A toothed pulley in a robot's wrist needs an end piece that keeps the belt from running off its open side and holds the pulley on its shaft. Datum: the pulley's outer end face.

The pulley has a 14 mm bore and a rim of 37 mm; over the belt's back it measures 40.7. Its other side already has a flange of its own. The shaft ends 0.5 mm below the datum, with an M5 thread in its centre. A fixed cover lies at least 15 mm outside the datum. The pulley turns at up to 4,800 rpm in a dry, closed chamber, and the belt pushes sideways only lightly. The piece comes off whenever the belt is changed. Two in each robot, 240 a year.

One disc does both jobs. It is 44 mm across, so it stands 1.7 mm above the belt's back all round. Its flat face bears on the pulley and spans the shaft's end, which is 0.5 mm lower, so the M5 screw pulls the pulley home and the disc doesn't bottom on the shaft.

The middle is 3.5 mm thick, to take a 90° countersink 2.85 mm deep. The screw's head then lies flush, nothing sticks out at 4,800 rpm, and the cone centres the disc. Towards the rim, which only guides the belt, it tapers to 1.5 mm.

It is 6061-T6, turned from bar with the countersink cut in the same job. It is light on a fast shaft, and needs no coating in a dry chamber. Tumbling rounds the edge that the belt touches.

The model, in build123d:

```python
"""Pulley disc."""

import math
from build123d import *

POINT = 0.5 / math.tan(math.radians(70))  # length of a 140 degree drill point, in diameters


def drill(*patterns):
    """Cuts hole patterns into the part that is being built."""
    for holes in patterns:
        r, core, (sink, sunk) = holes.d / 2, holes.drill / 2, holes.sink
        mouth = [(sink / 2, 0), (sink / 2, -sunk), (r, -sunk)] if sink else [(holes.cone / 2, 0), (r, r - holes.cone / 2)] if holes.cone else [(r, 0)]
        foot = [(core, -holes.depth), (core, -holes.drilled)] if holes.blind and holes.kind != "plain" else []
        tool = turned([(0, 0), *mouth, (r, -holes.depth), *foot, (0, -holes.drilled - holes.blind * POINT * holes.drill)])
        add([tool.moved(holes.face.location * Pos(u, v)) for u, v in holes.spots], mode=Mode.SUBTRACT)


def outline(points, plane=Plane.XY, radius=0):
    """A polygon, with its corners rounded."""
    with BuildSketch(plane) as sketch:
        with BuildLine():
            Polyline(*points, close=True)
        make_face()
        if radius:
            fillet(sketch.vertices(), radius)
    return sketch.sketch.faces()[0]


def oblong(u0, u1, v0, v1, plane=Plane.XY, radius=0):
    return outline([(u0, v0), (u1, v0), (u1, v1), (u0, v1)], plane, radius)


def turned(profile, at=Plane.XY, radius=0):
    """The solid of a profile (r, z), revolved about the normal of a plane."""
    with BuildPart() as solid:
        revolve(outline(profile, Plane.XZ), Axis.Z)
        if radius:
            fillet(solid.edges().filter_by(GeomType.CIRCLE), radius)
    return solid.part.solid().moved(at.location)


KEYS = {10: (3, 3, 1.8), 14: (5, 5, 3), 19: (6, 6, 3.5), 24: (8, 7, 4)}  # DIN 6885 by shaft: width, height, depth in the shaft


def keyway(shaft):
    """Width of a hub's keyway, and how far it reaches from the axis."""
    width, height, depth = KEYS[shaft]
    return width, shaft / 2 - depth + height + 0.3


def cut_keyway(shaft):
    width, reach = keyway(shaft)
    extrude(oblong(0, reach, -width / 2, width / 2), 150, both=True, mode=Mode.SUBTRACT)


def turned_piece(profile, *holes, keyed=None, keys=()):
    with BuildPart() as piece:
        revolve(outline(profile, Plane.XZ), Axis.Z)
        if keyed:
            cut_keyway(keyed)
        for key in keys:
            add(key.seat(), mode=Mode.SUBTRACT)
        drill(*holes)
    return piece.part


PULLEY_FLANGE = 44
DISC_T = 3.5
PULLEY_DISC = [(2.75, 0), (PULLEY_FLANGE / 2, 0), (PULLEY_FLANGE / 2, 1.5), (9, DISC_T), (5.6, DISC_T), (2.75, DISC_T - 2.85)]

result = turned_piece(PULLEY_DISC)
```
